Planet gear for a servo gearbox where backlash counts: three per unit, 1,200 a year.

It turns on an axis 33.75 mm from the centre, between a sun of 18 teeth and a fixed ring of 72, both module 1.5 and 20 degrees. The sun's teeth are thinned by 0.04 mm and the ring's gaps widened by 0.02 mm. We want 0.08 mm of backlash at the sun and 0.06 at the ring. Peak load is 272 N at each mesh, both pushing the same way on the bearing, and the direction reverses. Speed on its pin is 1,600 rpm, in grease.

The bearing is a drawn-cup needle bearing, 22 mm outside and 16 wide, which needs a press fit. Hardened thrust washers stand at both sides, 20.3 mm apart. The carrier leaves a round room of 47 mm. Sun and ring are slid in endwise at assembly.

The centre distance fixes the teeth: 33.75 x 2 / 1.5 - 18 = 27. Thinning each by 0.04 mm gives the backlash asked for at both meshes.

The gear is 20 mm wide, which leaves 0.3 mm of float between the washers. At that width a tooth root sees 272 / (20 x 1.5 x 0.35) = 26 N/mm². Bending is mild, so it is the flanks, loaded on both sides in every turn, that call for case-hardened 16MnCr5.

I turn the blank, hob and harden it, then grind the bore from the pitch line, so the teeth run true after hardening. The bore is 21.98 mm, the press that a thin needle cup needs to become round. Between bore and tooth roots stand 7.4 mm of steel.

Both ends of the teeth have a 1.5 mm lead-in for sliding into mesh. The tips, at 43.5 mm, clear the carrier by 1.75 mm.

CAD program (build123d, mm):

```python
"""Planet."""

import math
from build123d import *

LIGHT_PRESS = 0.02  # needle cup in its bore, on the diameter
LEAD = 0.5  # lead-in chamfer
MODULE = 1.5
PRESSURE_ANGLE = 20
TOOTH_LEAD = 1.5
BACKLASH = 0.04
PLANET_TEETH = 27
PLANET_W = 20
NEEDLE = (16, 22, 16)  # HK1616


def polar(radius, angle):
    return radius * math.cos(math.radians(angle)), radius * math.sin(math.radians(angle))


def resolved(profile):
    """A profile with its corners worked out: (diameter, z, radius of the arc that ends there, positive if it turns left in the r-z plane)."""
    points, out = [Vector(p[0] / 2, p[1]) for p in profile], []
    for k, (p, here) in enumerate(zip(profile, points)):
        if len(p) == 2:
            out.append((*p, 0))
            continue
        back, on = (points[k - 1] - here).normalized(), (points[(k + 1) % len(points)] - here).normalized()
        run = -p[2] if p[2] < 0 else p[2] / math.tan(math.acos(back.dot(on)) / 2)
        a, b = here + back * run, here + on * run
        out += [(2 * a.X, a.Y, 0), (2 * b.X, b.Y, math.copysign(max(p[2], 0), on.cross(back).Z))]
    return out


def section(profile):
    """The closed half section of a turned piece."""
    points = resolved(profile)
    with BuildSketch(Plane.XZ) as half:
        with BuildLine():
            for (d0, z0, _), (d1, z1, radius) in zip(points, points[1:] + points[:1]):
                if radius:
                    RadiusArc((d0 / 2, z0), (d1 / 2, z1), -radius)
                elif math.dist((d0, z0), (d1, z1)) > 1e-6:
                    Line((d0 / 2, z0), (d1 / 2, z1))
        make_face()
    return half.sketch


def teeth(count, tip, root, thinner):
    """Involute teeth, the first on +x, as a closed run of (from, through, to) arcs."""
    pitch, angle = MODULE * count / 2, math.radians(PRESSURE_ANGLE)
    base = pitch * math.cos(angle)

    def half(radius):
        roll = math.acos(min(base / radius, 1))
        return math.degrees((math.pi * MODULE / 2 - thinner) / (2 * pitch) + math.tan(angle) - angle - math.tan(roll) + roll)

    foot = max(base, root + 0.25 * MODULE)
    flank = [(r, half(r)) for r in (foot + (tip - foot) * f for f in (0, 0.15, 0.4, 0.7, 1))]
    gap = 180 / count
    toe = min(half(foot) + math.degrees(0.25 * MODULE / root), 0.9 * gap)
    side = [(root, toe), (root + 0.3 * (foot - root), half(foot) + 0.3 * (toe - half(foot))), *flank]
    tooth = [*((r, -a) for r, a in side), (tip, 0), *side[::-1], (root, gap)]
    points = [polar(r, a + 2 * gap * k) for k in range(count) for r, a in tooth]
    return [(points[k], points[k + 1], points[(k + 2) % len(points)]) for k in range(0, len(points), 2)]


def toothed(arcs):
    with BuildSketch() as outline:
        with BuildLine():
            add([Edge.make_three_point_arc(*arc) for arc in arcs])
        make_face()
    return outline.sketch


def spur(count):
    return teeth(count, MODULE * (count / 2 + 1), MODULE * (count / 2 - 1.25), BACKLASH)


def ring_profile(bore, outside, width, inner_edge, outer_edge):
    return [(bore, 0, -inner_edge), (outside, 0, -outer_edge), (outside, width, -outer_edge), (bore, width, -inner_edge)]


PLANET_TIP_D = MODULE * (PLANET_TEETH + 2)
PLANET_BLANK = (NEEDLE[1] - LIGHT_PRESS, PLANET_TIP_D, PLANET_W, LEAD, TOOTH_LEAD)

with BuildPart() as planet:
    revolve(section(ring_profile(*PLANET_BLANK)), axis=Axis.Z)
    with BuildSketch():
        Circle(PLANET_TIP_D)
        add(toothed(spur(PLANET_TEETH)), mode=Mode.SUBTRACT)
    extrude(amount=PLANET_W, mode=Mode.SUBTRACT)

result = planet.part
```
